We need the last intermediate gear of a mini servo, stepping down about 8.9:1 across its two meshes. It spins on a fixed, ground 1.0 mm pin. Datum: its lower face, z 0, on the pin's axis; another gear's end supports it there, and the roof is at z 3.95.

Both mates turn on one axis 4.2 mm away. The driver is a steel pinion, module 0.2, 10 teeth, shift +0.5, from z −0.3 to 1.15. The driven wheel is brass, module 0.3, 20 teeth, shift +0.16, 6.70 mm across, from z 1.2 to 3.8. The cavity is 6.9 mm across up to z 1.35; from there to the roof it is only 3.1 mm across round our pin, and opens into the brass wheel's room.

At stall the driven wheel carries 177 N mm; free speed is 530 rpm. It runs in grease. Our shop hobs nothing under module 0.3 and grinds no bore under 3 mm. Yearly need: 50,000.

At 4.2 mm centres, 31 teeth on the driver's 10 and 7 on the driven wheel's 20 give 3.1 × 2.86 = 8.86:1. The 31-tooth wheel is 6.62 mm across and clears the cavity. The pinion is 2.88 mm across and clears the narrow part by 0.1 mm a side.

Stall puts 177 × 7 / 20 = 62 N mm on this gear and 57 N on its small teeth, so it is steel, hardened. The module 0.2 wheel cannot be hobbed here. Metal injection moulding forms wheel and pinion in one, and 50,000 a year pays for the mould. A broach sizes the bore to 1.015 mm before hardening, as it cannot be ground afterwards.

The wheel is 0.9 mm thick and stops 0.3 mm short of the brass one. The pinion runs on to z 3.8 and leaves 0.15 mm of float. Its +0.4 shift thickens the roots, with 0.29 mm of steel between root and bore. The teeth are shortened to 0.9 module to keep a land of about 0.1 mm at the tip.

The model, in CadQuery:

```python
"""Fourth gear."""

import math
import cadquery as cq

DECK_TOP = 13.2
TURRET_UNDER = 19.1


class Gear:
    def __init__(self, module, teeth, shift, addendum, backlash=0):
        self.module = module
        self.teeth = teeth
        self.shift = shift
        self.addendum = addendum
        self.backlash = backlash


MAIN_CENTRES = 4.2  # of the last three stages
PRESSURE_ANGLE = 20
ALPHA = math.radians(PRESSURE_ANGLE)
DEDENDUM = 1.25  # modules
ROOT_ROUND = 0.25  # modules: the height of the arc that closes a gap


def involute(angle):
    return math.tan(angle) - angle


def wheel_for(pinion, teeth, centres, backlash):
    """The wheel whose profile shift makes it mesh with the pinion at these centres."""
    half_sum = (pinion.teeth + teeth) / 2
    working = math.acos(pinion.module * half_sum * math.cos(ALPHA) / centres)
    shifts = half_sum * (involute(working) - involute(ALPHA)) / math.tan(ALPHA)
    return Gear(pinion.module, teeth, round(shifts - pinion.shift, 2), 1, backlash)


def tip_d(gear):
    return gear.module * (gear.teeth + 2 * (gear.shift + gear.addendum))


def root_d(gear):
    return gear.module * (gear.teeth + 2 * (gear.shift - DEDENDUM))


THIRD_PINION = Gear(0.2, 10, 0.5, 0.95)
FOURTH_PINION = Gear(0.3, 7, 0.4, 0.9)
FOURTH_WHEEL = wheel_for(THIRD_PINION, 31, MAIN_CENTRES, 0.02)
LONG_PIN_D = 1
RUNNING_PLAY = 0.015  # sized bores on ground pins
PIN_PAD_H = 0.15
END_PLAY = 0.15
WHEEL_GAP = 2 * END_PLAY  # between wheels that overlap
GEAR_CHAMFER = 0.08
SECOND_WHEEL_B = 0.5
THIRD_WHEEL_B = 0.7
FOURTH_WHEEL_B = 0.9
SECOND_Z = DECK_TOP + PIN_PAD_H
THIRD_Z = SECOND_Z + SECOND_WHEEL_B + WHEEL_GAP
FOURTH_Z = THIRD_Z + THIRD_WHEEL_B + WHEEL_GAP
FOURTH_L = TURRET_UNDER - END_PLAY - FOURTH_Z


def polar(radius, angle):
    return radius * math.cos(angle), radius * math.sin(angle)


def toothed(gear, start, end):
    """Involute teeth with round roots, one of them on +x, between two heights."""
    pitch, tip, root = gear.module * gear.teeth / 2, tip_d(gear) / 2, root_d(gear) / 2
    base = pitch * math.cos(ALPHA)
    shoulder = root + ROOT_ROUND * gear.module
    thickness = gear.module * (math.pi / 2 + 2 * gear.shift * math.tan(ALPHA)) - gear.backlash
    flank = [
        (r, thickness / (2 * pitch) + involute(ALPHA) - involute(math.acos(base / r)))
        for r in (base, 0.6 * base + 0.4 * tip, tip)
    ]
    half, step = flank[0][1], 2 * math.pi / gear.teeth
    outline = cq.Workplane("XY", origin=(0, 0, start)).moveTo(*polar(shoulder, -half))
    for middle in (k * step for k in range(gear.teeth)):
        rise = [polar(r, middle - a) for r, a in flank]
        fall = [polar(r, middle + a) for r, a in reversed(flank)]
        outline = (
            outline.lineTo(*rise[0])
            .threePointArc(rise[1], rise[2])
            .threePointArc(polar(tip, middle), fall[0])
            .threePointArc(fall[1], fall[2])
            .lineTo(*polar(shoulder, middle + half))
            .threePointArc(polar(root, middle + step / 2), polar(shoulder, middle + step - half))
        )
    return outline.close().extrude(end - start)


# Its bore is chamfered at the end that goes onto the pin.
result = (
    toothed(FOURTH_WHEEL, 0, FOURTH_WHEEL_B)
    .union(toothed(FOURTH_PINION, FOURTH_WHEEL_B, FOURTH_L))
    .faces(">Z")
    .workplane()
    .hole(LONG_PIN_D + RUNNING_PLAY)
    .faces("<Z")
    .edges(cq.selectors.LengthNthSelector(-1))
    .chamfer(GEAR_CHAMFER)
)
```
